Finished levers and scrap leave a stamping die over its −x end. We want one plate this year to carry the tools at the rear of that end. Measure from the die's centre.

- It raises the tools 32 mm above the base. One, over x −552 to −420 and y −30 to 55, presses with 100 kN. It also reaches forward to y −49 from x −545 to −502, over the air hole, and to y −50 from x −474 to −420.
- Bent arms leave along y −92 to −42. From x −321 to the next plate at x −228, they swing down from y 14.
- Two chutes, 26 wide, begin at x −553, centred on y −27 and 62. A sensor stand fills x −626 to −554, y 182 to 246.
- Slugs fall at (−463, 20) (−458.5, −29) (−446.5, −27) (−451, 22) and (−544, 31) (−536, 2) (−525, 5) (−531, 34). Openings are 1.1 mm a side over size above, 3.5 below.
- Lifters with 19.5 mm heads pass at y 161, x −458, −377, −266.
- Air at 6 bar rises through it at (−512, −32), sealed above by an 8 × 2 O-ring, and below by another that is seated in the base.
- Nothing may catch on it.

Levers and scrap slide over this plate, so its exit end is sloped. The top falls at 30° over the last 28 mm, down to a 16 mm edge.

Its outline follows what passes it. The front edge lies at y −42, beside the arms' way, and steps back to y 14 where they swing down. Slots 30 mm wide give each chute 2 mm a side. The first opens into the front edge, because its chute reaches to within 2 mm of there. A corner is cut away for the sensor stand.

Pre-hardened 42CrMo4 is strong enough: 100,000 N / (132 × 85 mm) = 9 N/mm² under the cutting tool. It takes the tools' threads and dowels and needs no quench after milling.

The slug passages are 2 mm a side over size, between those above and below, so they widen downward. Lifter holes are 20.5 mm.

Air rises through a 6 mm hole. The O-ring's seat on top is 1.5 mm deep, which squeezes its 2 mm cord by 0.5.

The model, in build123d:

```python
"""Exit rear die plate."""

import functools
import math
from build123d import *

SHOE_L = 1270
SHOE_W = 680
CORNER = 6
PRESS_FIT = 0.02
STRIP_W, STRIP_T, PITCH, FIRST_STATION = 305, 1.5, 108, 545
CLEARANCE = 0.1  # a side, 6.7% of the strip
BEND_R = 1.5
EDGE_R = 1.5  # corners of a cutting outline that give no radius of their own


def station(n):
    return FIRST_STATION - (n - 1) * PITCH


def at(n, points):
    """Points of station n, from the die's centre lines."""
    return [(station(n) + x, *rest) for x, *rest in points]


REAR_PILOT, CENTRE_PILOT, SCRAP_PILOT, FRONT_PILOT = (-6, 138), (38, 42), (43, -98), (68, -139)
PIERCES = {  # diameter: places
    12: at(1, [CENTRE_PILOT, SCRAP_PILOT]) + at(2, [(74, -113)]),
    10: at(1, [REAR_PILOT]),
    8: at(2, [FRONT_PILOT, (112, -99)]),
    5: at(2, [(19, -11), (29, -41), (87, -80)]),
    4: at(2, [(116, -118)]),
}
OBLONG_AT = at(2, [(67, 100)])[0]
OBLONG_L = 12
PILOT_ROWS = [  # diameter, place, stations, the two shedders beside it
    (10, REAR_PILOT, range(2, 11), [(12, 6), (4, -14)]),
    (12, CENTRE_PILOT, range(2, 12), [(-10, 9), (10, -9)]),
    (12, SCRAP_PILOT, (2, 3), [(-13, -5), (13, 5)]),
    (8, FRONT_PILOT, (3, 4, 5, 6, 7, 8, 10), [(-7.5, -10), (7.5, -10)]),
]
PILOTS = {d: [at(n, [p])[0] for size, p, ns, _ in PILOT_ROWS if size == d for n in ns] for d in (8, 10, 12)}
TRIMS = {  # station, outline (x, y, radius), anticlockwise
    "arch": (2, [(0, 6), (2, -2), (32, 13, 8), (48, 7, 14), (58, -8), (64, -5), (57, 9, 30), (38, 26, 22)]),
    "window": (3, [(10, 141, 8), (10, 110, 30), (28, 68, 14), (57, 56, 20), (79, 16), (85, 19), (72, 50, 30), (65, 82, 5),
                   (36, 82), (36, 91), (25, 91), (21, 120, 4), (50, 123), (50, 141)]),
    "vee": (3, [(2, 4), (7.5, -45), (19, -47), (19, -35, 4), (39, -23), (36, -18), (16, -29, 3), (7, 4)]),
    "slit": (3, [(12.5, -57), (16, -84), (21, -84), (21, -57)]),  # it leaves the star a bite of 2 on each side
    "scallop": (3, [(37, -142), (55, -142), (58, -126, 10), (78, -126, 10), (81, -142), (128, -142), (146, -126), (143, -122), (124, -137, 4),
                    (116, -137, 6), (101, -113, 3), (82, -122, 6), (56, -117, 12), (37, -131, 6)]),
    "star": (4, [(8, -38), (19, -124), (36, -112, 5), (46, -119, 4), (44, -128), (60, -122), (78, -123), (75, -113), (68, -110), (69, -103),
                 (98, -96), (98, -91), (78, -90, 10), (56, -61, 3), (28, -77, 3), (23, -71, 4), (23, -61, 3), (55, -43), (52, -37), (25, -52, 5),
                 (16, -38)]),
    "ear": (4, [(19, 99), (27, 78), (38, 78), (38, 94, 3), (56, 98), (55, 104)]),
    "back": (5, [(44, 141), (44, 124.5), (54, 124.5, 3), (57, 119, 3), (86, 119, 9), (100, 24, 5), (123, 26, 9), (103, 108, 40), (86, 141, 12)]),
    "arm": (5, [(54, -1), (72, -32, 40), (87, -71), (94, -70), (90, -23, 3), (76, -25, 5), (59, 2)]),
    "rib": (11, [(72, 20), (76.5, -29), (88.5, -27), (84, 22)]),
    "link": (12, [(99, 31), (107, 2), (118, 5), (112, 34)]),
    "web": (12, [(119, -159), (131, -159), (131, -121), (126, -121), (119, -134)]),
    "carrier": (12, [(61, 135), (73, 135), (73, 162), (61, 162)]),
}
HEEL_Y = 155
HEEL_FIT = 0.03
BENDS = {  # station, middle of the bend line, way the flange points, degrees down, thickness and width of the steel
    "tip": (7, (24.5, 1.5), 117, 90, 10, 35),
    "eye": (8, (37.5, -34.5), 210, 90, 16, 22),
    "finger": (8, (49.5, -55.3), 210, -90, 20, 20),
    "toe": (8, (94, -107.5), 180, 90, 25, 27),
    "ear": (9, (52, 86), 180, 90, 14, 22),
    "arm": (9, (71, -68), 90, 90, 20, 28),
    "hook": (10, (38, 111), 180, 90, 16, 28),
}
WIPE_GAP = 0.05
JOGGLE_Y = 55
JOGGLE_DROP = 6
SUB_T = 32
DIE_T = 35
PLATE_Y, BLOCK_Y, RAIL_Y, PLATE_END = 228, 195, 127, 607
CUT_SEAM, FORM_SEAM, SEAM_GAP, SEAM_R, PLATE_R = 133, -229, 2, 12, 3
ENTRY_SPAN = (CUT_SEAM + SEAM_GAP / 2, PLATE_END)
MIDDLE_SPAN = (FORM_SEAM + SEAM_GAP / 2, CUT_SEAM - SEAM_GAP / 2)
EXIT_SPAN = (-PLATE_END, FORM_SEAM - SEAM_GAP / 2)
SUB_RELIEF = 2
ROUND_RELIEF = 1


def rectangle(x0, x1, y0, y1):
    return [(x0, y0), (x1, y0), (x1, y1), (x0, y1)]


def rows(xs, y):
    return [(x, side * y) for x in xs for side in (-1, 1)]


def first_seam(y):
    return [(484, -y), (484, -118, SEAM_R), (425, -70, SEAM_R), (425, 90, SEAM_R), (453, 118, SEAM_R), (453, y)]


def second_seam(y, shift=0):
    return [(331 + shift, -y), (331 + shift, -88, SEAM_R), (303 + shift, -55, SEAM_R), (303 + shift, y)]


def blunted(outline):
    """A long die block has round corners, which open its seams at the front and the back."""
    return [(*corner, PLATE_R)[:3] for corner in outline]


def beside_bend(name, out, along=0):
    """The point that lies so far beyond a bend line, and so far along it."""
    _, (x, y), way, *_ = BENDS[name]
    c, s = math.cos(math.radians(way)), math.sin(math.radians(way))
    return (x + out * c - along * s, y + out * s + along * c)


ANVILS = dict(tip=(-20, 20), eye=(-14, 38), toe=(-19.5, 16.5), ear=(-40, 15), arm=(-17, 17), hook=(-15, 18))  # their ends, along the bend


def anvil(name):
    """The two ends of the edge that a flange is bent over."""
    return [beside_bend(name, BEND_R, along) for along in ANVILS[name]]


def heel(name):
    """The two ends of the face that backs a wiper, across from those of its anvil."""
    return [beside_bend(name, BEND_R + STRIP_T + WIPE_GAP + BENDS[name][4] + HEEL_FIT, along) for along in ANVILS[name]]


def wiper_slot(name, mouth):
    """Along the anvil from its open end (0 or 1), and back along the heel."""
    return [anvil(name)[mouth], (*anvil(name)[1 - mouth], PLATE_R), (*heel(name)[1 - mouth], PLATE_R), heel(name)[mouth]]


(HEEL_X, _), _, (CHOP_X, HEEL_END), _ = TRIMS["carrier"][1]
CHOP_EDGE = station(12) + CHOP_X + CLEARANCE
HEEL_SLOT = at(12, [(HEEL_X - HEEL_FIT, HEEL_Y), (HEEL_X - HEEL_FIT, HEEL_END + CLEARANCE, EDGE_R), (CHOP_X + CLEARANCE, HEEL_END + CLEARANCE, EDGE_R)])
AIR_AT = (-512, -32)
AIR_RISER_D = 6
AIR_SEAL_SEAT = (12, 1.5)
JET_WAY = 195
JET_L = 36
JET_FACE = (-7, 8)  # the face round its mouth stands square to it, from so far on one side to so far on the other


def by_jet(out, across=0):
    c, s = math.cos(math.radians(JET_WAY)), math.sin(math.radians(JET_WAY))
    return (AIR_AT[0] + out * c - across * s, AIR_AT[1] + out * s + across * c)


JET_NOSE = [(*by_jet(JET_L, JET_FACE[0]), EDGE_R), by_jet(JET_L, JET_FACE[1]), (-502, by_jet(JET_L, JET_FACE[1])[1]), (-502, -30, 6)]
BLOCKS = {  # outline, M10 screws, 10 mm dowels
    "pierce": (blunted([(PLATE_END, BLOCK_Y), (PLATE_END, -BLOCK_Y), *first_seam(BLOCK_Y)]),
               [(555, 180), (462, 85), (588, 95), (588, -25), (500, -50), (500, -180)], [(588, 125), (588, -130)]),
    "notch": (blunted([*first_seam(BLOCK_Y), *second_seam(BLOCK_Y)[::-1]]),
              [(321, 178), (387, 178), (325, 45), (402, -35), (408, -178), (400, 105)], [(322, -30), (470, -181)]),
    "trim": (blunted([(ENTRY_SPAN[0], BLOCK_Y), (ENTRY_SPAN[0], -BLOCK_Y), *second_seam(BLOCK_Y)]),
             [(151, 178), (245, 178), (262, 0), (158, -95), (165, -178), (262, -178)], [(212, 178), (235, -178)]),
    "middle front": (rectangle(*MIDDLE_SPAN, -BLOCK_Y, -RAIL_Y), [(-210, -175), (-10, -175), (112, -175)], [(-115, -175), (82, -175)]),
    "middle rear": (rectangle(*MIDDLE_SPAN, RAIL_Y, BLOCK_Y), [(-208, 175), (-25, 175), (114, 175)], [(-178, 175), (45, 175)]),
    "exit front": (rectangle(-418, -290, -BLOCK_Y, -RAIL_Y), [(-404, -180), (-351, -178)], [(-407, -139), (-302, -183)]),
    "exit rear": (rectangle(-490, EXIT_SPAN[1], RAIL_Y, BLOCK_Y), [(-418, 176), (-322, 176)], [(-478, 183), (-243, 182)]),
    # The parting block stands back where the finger comes down past it, and the web block where the toe of the tipping part swings.
    "parting": ([(-552, -30), *JET_NOSE, (-474, -30, 6), (-474, -50), (-420, -50), (-420, JOGGLE_Y), (-552, JOGGLE_Y)],
                [(-490, -8), (-436, 39)], [(-520, -17), (-470, 42)]),
    "web": ([(-590, -BLOCK_Y), (-446, -BLOCK_Y), (-446, -98), (-536, -98), (-536, -124, 6), (-590, -124)],
            [(-492, -180), (-463, -135)], [(-486, -112), (-460, -180)]),
    "carrier": ([(CHOP_EDGE, 130), (-508, 130), (-508, 200), (-550, 200), (-550, 180, 6), (-594, 180), (-594, HEEL_Y), *HEEL_SLOT],
                [(-523, 143)], [(-553, 142), (-520, 190)]),
}
FORM_BLOCKS = {  # stations, outline, M8 screws, 8 mm dowels, bends that it is the anvil of
    "joggle": ([6], [(14, 24), (55, 24, 6), (55, -45), (104, -45), (104, 126), (14, 126)], [(78, -25), (28, 88)], [(78, 15), (90, 114)], []),
    "head": ([7, 8], [(14, 31), (50, 31, PLATE_R), (54, 24), (104, 24), (104, 126), (14, 126)], [(62, 38), (28, 88)], [(93, 35), (90, 114)], []),
    "spine": ([7], [(59, 12, PLATE_R), (49, 30, PLATE_R), (22, 30), (-12, 13), (62, -124), (126, -124), (120, 12)],
              [(50, -20), (84, -106)], [(100, -5), (110, -70)], ["tip"]),
    "ear": ([9], [(14, 24), (88, 24), (88, 126), *wiper_slot("ear", 0), (14, 126)],
            [(70, 39), (72, 110)], [(76, 84), (62, 76)], ["ear"]),
    "hook": ([10], [(22, 24), (88, 24), (88, 126), *wiper_slot("hook", 0), (-2, 126), (-2, 80), (22, 56)],
             [(70, 39), (72, 110)], [(76, 84), (62, 76)], ["hook"]),
    "arm": ([9], [*anvil("arm"), (54, -124), (88, -124)], [(71, -97)], [(71, -80), (71, -114)], ["arm"]),
}
REST_SCREW_Y = (-15, 15)
RESTS = dict(spine=(at(10, [(86, -7)]), DIE_T), head=(at(11, [(72, 98)]), DIE_T - JOGGLE_DROP))  # place and height
ARM_CHANNEL_Y = (-92, -42)
ARM_CHANNEL_R = 8
ARM_ROOT_Y = -69
ARM_REACH_PLATE = 14
ARM_TIP_X, ARM_ROOT_X, ARM_END_X = -2, 48, 80  # x limits of the room in which the arm swings down, from the datum of its station; in this plate it runs on to PITCH
CHUTE_Y = (-27, 62)
CHUTE_W = 26
CHUTE_TOP_X = -553
GAP = 2
EXIT_SLOPE, NOTCH_R = 30, 5  # the die plates end in a slope, so that no ledge catches part or scrap
EXIT_RUNS = {"exit front": 15, "exit rear": 28}  # the rear one lies under the ear and the hook of the tipped part
GUIDE_BLOCK = (26, 26, 23)
GUIDE_BLOCK_X = -535
STAND_Y = (182, 246)
FRONT_ROW, REAR_ROW, HANDLING_DEPTH = -212, 212, 15
EXIT_SCREW_X, EXIT_DOWEL_X, EXIT_HANDLING_X = (-480, -380, -280), (-450, -250), (-519, -318)
DIE_PLATES = {  # outline, M10 screws, 10 mm dowels, x of the M10 handling holes; no counterbore lies where the cut-off part comes down
    "entry": (rectangle(*ENTRY_SPAN, -PLATE_Y, PLATE_Y), rows((160, 290, 430, 570), REAR_ROW), [(185, FRONT_ROW), (595, REAR_ROW)], (241, 534)),
    "middle": (rectangle(*MIDDLE_SPAN, -PLATE_Y, PLATE_Y), rows((-190, -110, 15, 90), REAR_ROW), [(115, FRONT_ROW), (-212, REAR_ROW)], (-134, 45)),
    "exit front": (rectangle(*EXIT_SPAN, -PLATE_Y, ARM_ROOT_Y), [*[(x, FRONT_ROW) for x in EXIT_SCREW_X], (-430, -108), (-300, -108)],
                   [(x, FRONT_ROW) for x in EXIT_DOWEL_X], EXIT_HANDLING_X),
    "exit rear": (rectangle(*EXIT_SPAN, ARM_CHANNEL_Y[1], PLATE_Y), [*[(x, REAR_ROW) for x in EXIT_SCREW_X], (-558, 105), (-390, -20)],
                  [(x, REAR_ROW) for x in EXIT_DOWEL_X], EXIT_HANDLING_X),
}
EXIT_JACK_X = (-428, -302)
JACK_HOLES = ([(x, FRONT_ROW) for x in (*EXIT_JACK_X, -168, 68, 203)]  # M10, to jack a die plate off its dowels
              + [(x, REAR_ROW) for x in (*EXIT_JACK_X, -168, 68, 548)])
LIFTER_D = 16
LIFTER_Y = (STRIP_W + LIFTER_D) / 2 + 0.5
LIFTERS = ([(x, -LIFTER_Y) for x in (-384, -319, -171, -63, 46, 208, 311, 367, 449, 521, 556, 587)]
           + [(x, LIFTER_Y) for x in (-458, -377, -266, -144, -63, 80, 180, 281, 349, 424, 483, 524, 585)])
PLUG_D = 22
PLUG_PITCH = 1.5
NOTCH_X = -550
METRIC = {4: (0.7, 4.5, 7, 3, 8), 5: (0.8, 5.5, 8.5, 4, 10), 6: (1, 6.6, 10, 5, 11), 8: (1.25, 9, 13, 6, 15),
          10: (1.5, 11, 16, 8, 18), 12: (1.75, 13.5, 18, 10, 20), 20: (2.5, 22, 30, 17, 33)}
SINK = 2  # heads lie so far under the face
BASE = (Align.CENTER, Align.CENTER, Align.MIN)


def flat(lists):
    return [item for items in lists for item in items]


def inside(point, outline):
    x, y = point[:2]
    sides = zip(outline, outline[1:] + outline[:1])
    return sum((a[1] > y) != (b[1] > y) and x < a[0] + (y - a[1]) * (b[0] - a[0]) / (b[1] - a[1]) for a, b in sides) % 2 == 1


def within(points, outline):
    return [p for p in points if inside(p, outline)]


def outlines_within(outlines, outline):
    return [o for o in outlines if all(inside(p, outline) for p in o)]


SLUGS = [at(n, o) for name, (n, o) in TRIMS.items() if name != "carrier"]  # the chopped carrier falls off the end
HEADED = {d: PIERCES[d] + PILOTS.get(d, []) for d in PIERCES}  # round punches and pilots
ROUND_PASSAGES = {d + 2 * ROUND_RELIEF: HEADED[d] + [OBLONG_AT] * (d == OBLONG_L) for d in PIERCES}
BLOCK_SCREWS, BLOCK_DOWELS = (flat(block[k] for block in BLOCKS.values()) for k in (1, 2))
FORM_SCREWS, FORM_DOWELS = (flat(at(n, block[k]) for block in FORM_BLOCKS.values() for n in block[0]) for k in (2, 3))
REST_SCREWS = [(x, y + along) for places, _ in RESTS.values() for x, y in places for along in REST_SCREW_Y]
GUIDE_BLOCK_AT = (GUIDE_BLOCK_X, (STRIP_W + GUIDE_BLOCK[1]) / 2 + 0.5)


@functools.cache
def rounded(corners, radius, grow):
    with BuildSketch(mode=Mode.PRIVATE) as sketch:
        turning = sum(a[0] * b[1] - a[1] * b[0] for a, b in zip(corners, corners[1:] + corners[:1]))
        Polygon(*[c[:2] for c in corners[::1 if turning > 0 else -1]], align=None)
        radii = [(*c, radius)[2] for c in corners]
        for r in sorted(set(radii) - {0}):
            fillet([sketch.vertices().sort_by_distance((*c[:2], 0))[0] for c, own in zip(corners, radii) if own == r], r)
        if grow:
            offset(amount=grow)
    return sketch.sketch


def profile(corners, radius=0, grow=0):
    """The face inside corners (x, y) or (x, y, radius), widened by grow a side."""
    return rounded(tuple(corners), radius, grow)


def windows(outlines, grow, z0, z1, radius=EDGE_R):
    if outlines:
        extrude([Pos(0, 0, z0) * profile(o, radius, grow).face() for o in outlines], z1 - z0, dir=(0, 0, 1), mode=Mode.SUBTRACT)


def bores(places, d, z0, z1):
    if places:
        with Locations(*[(x, y, min(z0, z1)) for x, y in places]):
            Cylinder(d / 2, abs(z1 - z0), align=BASE, mode=Mode.SUBTRACT)


def counterbores(places, m, head_face, far_face, depth=None):
    bores(places, METRIC[m][1], head_face, far_face)
    bores(places, METRIC[m][4], head_face, head_face + math.copysign(depth or m + SINK, far_face - head_face))


def side_taps(mouths, m, depth):
    """Blind threads in upright faces: (mouth, way in) for each."""
    pitch = METRIC[m][0]
    with Locations(*[Plane(mouth, z_dir=way).location for mouth, way in mouths]):
        Cylinder(m / 2, depth, align=BASE, mode=Mode.SUBTRACT)
        Cylinder((m - pitch) / 2, depth + 3 * pitch, align=BASE, mode=Mode.SUBTRACT)


def handling_holes(xs, y, z, m=10, depth=HANDLING_DEPTH):
    side_taps([((x, side * y, z), (0, -side, 0)) for x in xs for side in (-1, 1)], m, depth)


def break_corners(part, size=CORNER):
    chamfer(part.edges().filter_by(Axis.Z), size)


def arm_room(reach, end=ARM_END_X):
    """The channel that the bent arm runs out in, and the room in which it swings down."""
    (y0, y1), n = ARM_CHANNEL_Y, BENDS["arm"][0]
    swing = [(ARM_ROOT_X, y0), (ARM_ROOT_X, ARM_ROOT_Y), (end, ARM_ROOT_Y), (end, reach), (ARM_TIP_X, reach), (ARM_TIP_X, y1)]
    return [(-SHOE_L, y0), *at(n, swing), (-SHOE_L, y1)]


def slug_passages(outline, relief, thickness):
    windows(outlines_within(SLUGS, outline), relief, 0, thickness)
    for d, places in ROUND_PASSAGES.items():
        bores(within(places, outline), d, 0, thickness)


def air_riser(z0, top):
    bores([AIR_AT], AIR_RISER_D, z0, top)
    bores([AIR_AT], AIR_SEAL_SEAT[0], top - AIR_SEAL_SEAT[1], top)


def die_plate(name):
    outline, screws, dowels, handling = DIE_PLATES[name]
    with BuildPart() as plate:
        extrude(profile(outline), SUB_T)
        break_corners(plate, CORNER / 2)
        handling_holes(handling, PLATE_Y, SUB_T / 2)
        counterbores(screws, 10, SUB_T, 0)
        bores(dowels, 10 + PRESS_FIT, 0, SUB_T)
        bores(within(BLOCK_SCREWS + JACK_HOLES, outline), 10, 0, SUB_T)
        bores(within(BLOCK_DOWELS, outline), 10 - PRESS_FIT, 0, SUB_T)
        bores(within([*FORM_SCREWS, *REST_SCREWS, GUIDE_BLOCK_AT], outline), 8, 0, SUB_T)
        bores(within(FORM_DOWELS, outline), 8 - PRESS_FIT, 0, SUB_T)
        bores(within(LIFTERS, outline), PLUG_D - PLUG_PITCH, 0, SUB_T)
        slug_passages(outline, SUB_RELIEF, SUB_T)
    return plate.part


def exit_drop(name):
    return EXIT_RUNS[name] * math.tan(math.radians(EXIT_SLOPE))


def exit_die_plate(name):
    x = EXIT_SPAN[0]
    with BuildPart() as plate:
        add(die_plate(name))
        windows([arm_room(ARM_REACH_PLATE, PITCH)], 0, 0, SUB_T, ARM_CHANNEL_R)
        extrude(Plane.XZ * profile([(x, SUB_T - exit_drop(name)), (x + EXIT_RUNS[name], SUB_T), (x, SUB_T)]), SHOE_W, both=True, mode=Mode.SUBTRACT)
    return plate.part


def exit_notches():
    """Room for the two chutes, of which the first opens into the channel, and for the sensor stand."""
    front, rear, half = *CHUTE_Y, CHUTE_W / 2 + GAP
    return [rectangle(-SHOE_L, CHUTE_TOP_X + GAP, sum(ARM_CHANNEL_Y) / 2, front + half), rectangle(-SHOE_L, CHUTE_TOP_X + GAP, rear - half, rear + half),
            rectangle(-SHOE_L, NOTCH_X, STAND_Y[0] - GAP, SHOE_W)]


with BuildPart() as plate:
    add(exit_die_plate("exit rear"))
    windows(exit_notches(), 0, 0, SUB_T, NOTCH_R)
    air_riser(0, SUB_T)

result = plate.part
```
